A hot tub jet is aimed by a 38 mm ball with a spout. Your part is the seat behind that ball; it also leads the water to it. Measure z rearward from the ball's centre, in mm.

The ball tilts 18° every way, and its open back is 31 wide at z 9.5. A spring retainer comes on from the front: its bore is 43.3, it seats at z 1.5, and its bead, 42.2 inside, hooks on at z 4.25 at any angle. The jet's body takes your part from the front. It offers a bore of 39.0 narrowing to 38.8 at a shoulder at z 34.7, with two dogs on it at 0° and 180°, 4 wide, 4 high, tapered 15° a side. Two 12 wide spring clips at 90° and 270° end at z 24.5 and radius 18.45. A socket of 21.0 bore for the water starts at z 39.2.

Forward pull 100 N, rearward push 100 N; chlorinated water to 40 °C; 100,000 a year.

Ball seat, retainer hook, locating ring and water tube lie on one axis, so one polypropylene moulding does it. The core forms socket and bore, which leaves no parting line where the ball rubs; two slides form the outside, with its waist.

The socket is 38.2 mm across, 0.1 mm clear of the ball all round. The feed tube reaches forward into the ball, to z 6, and is slim enough to clear the ball's open back at full tilt. Round the mouth runs a 43.2 mm hoop with a 45° bevel behind, on which the retainer's bead pulls itself tight.

The ring fits the body's bore with 0.05 mm a side. Ahead of it a 30° cone meets the clips, which wedge on it and drive the ring against the shoulder. They overlap it by 0.2 mm along the axis. ±0.1 mm is usual on each moulding, in length and in diameter, and can shift that by 0.37 mm: 0.2 from the lengths and 0.1 / tan 30° = 0.17 from the radii. So mould the cone 0.4 mm further back at first, then cut its steel to suit the first bodies, until the overlap is 0.2 mm. Only what varies from shot to shot is then left, and the cone takes up ±0.2 mm of that: the clips can climb 0.5 mm, over which it is 0.87 mm long, while they swing about 0.45 mm rearward. Check over a long run that the overlap stays within this. A 40° cone with 0.05 mm of overlap would fall up to 0.27 mm short, and some would rattle; even cut to suit, it would take up only ±0.07 mm. At 20°, friction could keep the clips from driving the ring home. A square ledge behind the cone stops the clips in a hard pull; at 0.5 mm it is narrow, and I'd test it first. If the clips do slip up to it, the ring comes up to 0.7 mm forward and stays loose until it is pushed back; test that too. Two notches, 0.1 mm clear each side, drop over the dogs. The tube reaches z 42.5, inside its socket.

The part in OpenSCAD (millimetres):

```openscad
// Rear cage, with z rearward from the ball's centre. Only CENTRE_Z, CLIP_Z, SEAT_Z and dogs() count z from the jet's face, 45.5 mm ahead of it.

$fn = 96;
EPS = 0.01;

// between mouldings that pass, and that locate each other; draft over a short wall
PLAY = 0.2;
SNUG = 0.05;
EASE = 0.1;
WALL = 1.8;
CENTRE_Z = 45.5;
CLIP_Z = 70;
// the clips wedge on a cone of the rear cage's ring and drive it home; a square ledge behind it takes a hard pull
CLIP_CATCH = 1;
CLIP_CONE = 30;
CLIP_LEDGE = 0.5;
CLIP_WEDGE = 0.2;
// two dogs in the seat keep the rear cage from turning
DOG_AT = [0, 180];
DOG_W = 4;
DOG_H = 4;
DOG_DRAFT = 15;
BARREL_R = 21.4;
SEAT_Z = 80.2;
SEAT_R = BARREL_R - WALL - 2 * EASE;
BALL_R = 19;
CAGE_WALL = 1.5;
HOOP_R = 21.6;
HOOP_FROM = 1.5;
HOOP_TO = 4.5;
BEAD = 0.5;
TUBE_R = 10.5;
TUBE_FROM = 6;
TUBE_TO = 42.5;
SOCKET_R = BALL_R + PLAY / 2;
CAGE_R = SOCKET_R + CAGE_WALL;
TUBE_BORE = TUBE_R - CAGE_WALL - EASE;
RING_R = SEAT_R + EASE - SNUG;
RING_TO = SEAT_Z - CENTRE_Z;
CLIP_R = RING_R - CLIP_CATCH;
RING_FROM = CLIP_Z - CENTRE_Z + CLIP_CATCH + EASE;  // a clip's tip swings rearward almost as far as outward


// The other side of a right triangle in a sphere.
function leg(radius, side) = sqrt(radius * radius - side * side);

function unit(v) = v / norm(v);
function left(v) = [-v.y, v.x];

// The points between the two ends of an arc, the short way round.
function arc(centre, from, to, steps) =
    let (a = from - centre, b = to - centre,
         start = atan2(a.y, a.x), turn = atan2(cross(a, b), a * b))
    [for (i = [1 : steps - 1])
        let (angle = start + turn * i / steps)
        centre + norm(a) * [cos(angle), sin(angle)]];

// The points of one corner; before and after are its neighbours in the profile.
function rounded(before, corner, after) =
    let (p = [corner.x, corner.y])
    len(corner) == 2 ? [p] :
    let (
        // headings into and out of the corner
        a = is_num(before) ? [p.y, -p.x] / before : unit(p - [before.x, before.y]),
        b = is_num(after) ? [p.y, -p.x] / after : unit([after.x, after.y] - p),
        side = sign(cross(a, b)) * corner[2],  // positive to the left
        sphere = is_num(before) ? before : is_num(after) ? after : 0,
        line = is_num(before) ? b : a,
        height = left(line) * p + side,
        centre = sphere != 0
            ? left(line) * height + line * sign(line * p) * leg(sphere + side, height)
            : p + side * (left(a) + left(b)) / (1 + a * b),
        from = is_num(before) ? unit(centre) * abs(before) : centre - side * left(a),
        to = is_num(after) ? unit(centre) * abs(after) : centre - side * left(b)
    )
    [from, each arc(centre, from, to, 8), to];

// A closed outline. [r, z, radius] is a rounded corner; a lone number is the radius of an arc about the origin to the next corner, clockwise if positive.
module profile(corners) {
    n = len(corners);
    points = [for (i = [0 : n - 1])
        is_num(corners[i]) ? [] : rounded(corners[(i + n - 1) % n], corners[i], corners[(i + 1) % n])];
    polygon([for (i = [0 : n - 1])
        each is_num(corners[i])
            ? arc([0, 0], points[i - 1][len(points[i - 1]) - 1], points[(i + 1) % n][0], 16)
            : points[i]]);
}

// The tapered dogs on the shoulder of the rear cage's seat or, with play, the notches for them.
module dogs(inner, play = 0) {
    width = DOG_W + 2 * play;
    height = DOG_H + 2 * play;
    tip = width / 2 - height * tan(DOG_DRAFT);
    for (angle = DOG_AT)
        rotate(angle)
            translate([inner, 0, SEAT_Z])
                rotate([90, 0, 90])
                    linear_extrude(SEAT_R + 1 - inner)
                        profile([
                            [-tip, -height, 0.6], [tip, -height, 0.6],
                            [width / 2, 0], [width / 2, EPS],
                            [-width / 2, EPS], [-width / 2, 0]
                        ]);
}


waist = TUBE_R + 2 * EASE;
bore = RING_R - CAGE_WALL;
ramp = BEAD + PLAY;
rise = CLIP_LEDGE / tan(CLIP_CONE);
contact = CLIP_Z - CLIP_WEDGE - CENTRE_Z;  // the cone at the clips' own radius, once its steel is cut to suit the first bodies
front = contact - rise / 2;
web = contact - rise / 2 + CAGE_WALL + 0.3;
section = [
    // hoop
    [leg(SOCKET_R, HOOP_FROM), HOOP_FROM, 0.4], [HOOP_R, HOOP_FROM, 0.6],
    [HOOP_R, HOOP_TO - ramp], [HOOP_R - ramp, HOOP_TO],
    // cup and waist
    [leg(CAGE_R, HOOP_TO + 0.4), HOOP_TO + 0.4, 0.6], -CAGE_R,
    [waist, leg(CAGE_R, waist), 0.6], [waist, front - 0.3, 0.8],
    // cone for the clips
    [CLIP_R - CLIP_LEDGE / 2, front], [CLIP_R + CLIP_LEDGE, contact + rise],
    [CLIP_R + CLIP_LEDGE, RING_FROM],
    // ring
    [RING_R, RING_FROM], [RING_R - EASE, RING_TO, 0.5],
    [bore, RING_TO], [bore - EASE, web, 1.5],
    // feed tube
    [TUBE_R + EASE, web - 0.4, 0.6], [TUBE_R - EASE, TUBE_TO, 0.5],
    [TUBE_BORE, TUBE_TO], [TUBE_BORE + 4 * EASE, TUBE_FROM],
    // socket
    [TUBE_R, TUBE_FROM], [waist, leg(SOCKET_R, waist), 0.5], SOCKET_R
];

difference() {
    rotate_extrude() profile(section);
    translate([0, 0, -CENTRE_Z]) dogs(bore - 1, PLAY / 2);
}
```
